When a robot mower docks, a sprung steel arm 2.5 mm thick presses with about 3 N on a contact surface at its nose and passes 2 A for charging. The surface lies in a plastic bezel with a pocket of 49.4 x 22.4 mm, 0.6 mm deep and with 2.2 mm corners. A 4.6 mm hole in its middle leads to the wiring behind, where an M4 stud must take the lead. The arm's lower edge nominally touches 1.2 mm below the middle, but its height varies with the ground. Rain and wet grass reach the surface, and the arm wipes it at every docking. There are two on each mower, so 20,000 a year.

The surface must conduct, resist rain and survive wiping, so I stamp it from brass C260 and plate it with nickel. Tumbling first takes the burr off the edge that the arm may catch.

A sheet of 1 mm stands 0.4 mm proud of the 0.6 mm pocket, so the arm meets metal before plastic. It is also thick enough to hold a pressed-in stud.

At 49 x 22 mm the plate fills the pocket with 0.2 mm of play all round. Its height lets the arm land about 9.8 mm lower than planned and still touch metal with its lower edge.

One 4 mm hole in the middle takes a flush M4 clinch stud. That stud both holds the plate and carries the current to the back, so the face needs no screw head for the arm to catch on.

CAD program (build123d, mm):

```python
"""Contact plate."""

import math
from build123d import *

DRAFT = 1
CUT = Mode.SUBTRACT
CONTACT, CONTACT_T = (49, 22), 1


def outline(points, radius=0, inset=0):
    """A polygon with rounded corners, moved in by inset."""
    with BuildSketch() as sketch:
        add(Face(Wire.make_polygon(points)))
        if radius:
            fillet(sketch.vertices(), radius)
        if inset:
            offset(amount=-inset, kind=Kind.INTERSECTION)
    return sketch.face()


def oblong(x0, x1, y0, y1, radius=0, inset=0):
    (x0, x1), (y0, y1) = sorted((x0, x1)), sorted((y0, y1))
    x0, x1, y0, y1 = x0 + inset, x1 - inset, y0 + inset, y1 - inset
    return outline([(x0, y0), (x1, y0), (x1, y1), (x0, y1)], radius and max(radius - inset, 0.5))


def centred(x, y, length, width, radius=0):
    return oblong(x - length / 2, x + length / 2, y - width / 2, y + width / 2, radius)


def drafted(face, z0, z1, draft=DRAFT):
    """The face at z0, extruded to z1; it narrows on the way."""
    face = face.moved(Location((0, 0, z0)))
    if face.normal_at().Z * (z1 - z0) < 0:
        face = -face
    way = Vector(0, 0, z1 - z0)
    return Solid.extrude_taper(face, way, draft) if draft else Solid.extrude(face, way)


def pad(faces, z0, z1, draft=DRAFT, mode=Mode.ADD):
    add([drafted(face, z0, z1, draft) for face in (faces if isinstance(faces, list) else [faces])], mode=mode)


def cone(x, y, z0, z1, d, draft=0.5):
    """Diameter d at z0, narrowing toward z1."""
    plane, high = Plane((x, y, z0), x_dir=(1, 0, 0), z_dir=(0, 0, z1 - z0)), abs(z1 - z0)
    return Solid.make_cone(d / 2, d / 2 - high * math.tan(math.radians(draft)), high, plane) if draft else Solid.make_cylinder(d / 2, high, plane)


def pegs(spots, z0, z1, d, draft=0.5, mode=Mode.ADD):
    add([cone(x, y, z0, z1, d, draft) for x, y in spots], mode=mode)


def holes(spots, z0, z1, d, draft=0):
    pegs(spots, z0, z1, d, draft, CUT)


with BuildPart() as plate:
    pad(centred(0, 0, *CONTACT, 2), 0, CONTACT_T, 0)
    holes([(0, 0)], 0, CONTACT_T, 4)  # for a flush M4 clinch stud

result = plate.part
```
